We need the thermal element for one pole of a 63 A breaker. The pole's own current heats it, and it must lift a tie rod by about 1.5 mm on a lasting overload.

Datum: the end of the copper tongue's foot, on the element's upper face. The foot is 6 mm wide and lies on top, reaching 8 mm back from the datum. A steel arc runner, 8 mm wide, is joined below and overlaps the same end. A 3.5 mm braid takes the current off underneath, 10.6 to 15 mm forward. The tie rod, 1 mm wire, crosses 24 mm forward with its axis 0.6 mm above the upper face. It pulls downwards and further forward, and mustn't slip off.

The pole is 15 mm wide inside; above the rod a pocket 8 mm wide leaves room for the lift. Heat at 63 A should stay near 2 W. Two per breaker, 1,000,000 a year.

Two watts at 63 A allow only 0.5 milliohm, and that picks the material. Bonded strip of grade TB1425 has a conducting core and 0.25 microhm metre. With a section of 7 x 0.91 mm and 12.8 mm from the foot to the middle of the braid, it comes to 0.5 milliohm. A grade of 0.78 microhm metre would make about 6 W.

The strip is cut off and bent once. It runs 3.7 mm under the tongue's foot for brazing, then forward to a lip turned up just beyond the tie rod. The rod lies in the bend, whose inside radius is 1 mm, and the lip stops it from sliding off forwards. At 7 mm wide, the lip fits the 8 mm pocket.

The shape doesn't tell the strip's two sides apart, so the strip is ordered with an etched mark along the side that expands more. It is bent with the mark on the outside, which puts that side underneath; the program notes this too. The other way round, the strip would bend downwards when hot, and an overload wouldn't trip the breaker.

The lift has a price. Taking 14 x 10⁻⁶ per kelvin for this grade, 1.5 mm over 24 mm needs 1.5 x 0.91 / (14 x 10⁻⁶ x 24²), about 170 K of heating along the strip. That has to be tested in the closed pole.

CAD program (OpenSCAD, mm):

```openscad
// Bimetal. Forward is -y and up is +z; the brief's datum lies at y = -6.4, z = 77.205.
// The side that expands more is marked, and lies underneath, outside the bend.

$fn = 96;

BIMETAL_Z = 76.75;
BIMETAL_T = 0.91;
BIMETAL_W = 7;
BIMETAL_LIP = [-31.55, 4.2];
LIP_R = 1;
RUNNER_Y = -3;

function arc(centre, r, start, end, steps = $fn / 4) =
    [for (i = [0 : steps])
        let (angle = start + (end - start) * i / steps)
        centre + r * [cos(angle), sin(angle)]];

// The section of a strip that is bent up into a lip at its far end.
module band(start, corner, lip, t, r) {
    centre = corner + [r + t / 2, r + t / 2];
    polygon(concat(
        [[start, corner[1] + t / 2], [start, corner[1] - t / 2]],
        arc(centre, r + t, 270, 180),
        [[corner[0] - t / 2, corner[1] + lip], [corner[0] + t / 2, corner[1] + lip]],
        arc(centre, r, 180, 270)
    ));
}

rotate([90, 0, 90])
    linear_extrude(height = BIMETAL_W, center = true)
        band(RUNNER_Y + 0.3, [BIMETAL_LIP[0], BIMETAL_Z], BIMETAL_LIP[1], BIMETAL_T, LIP_R);
```
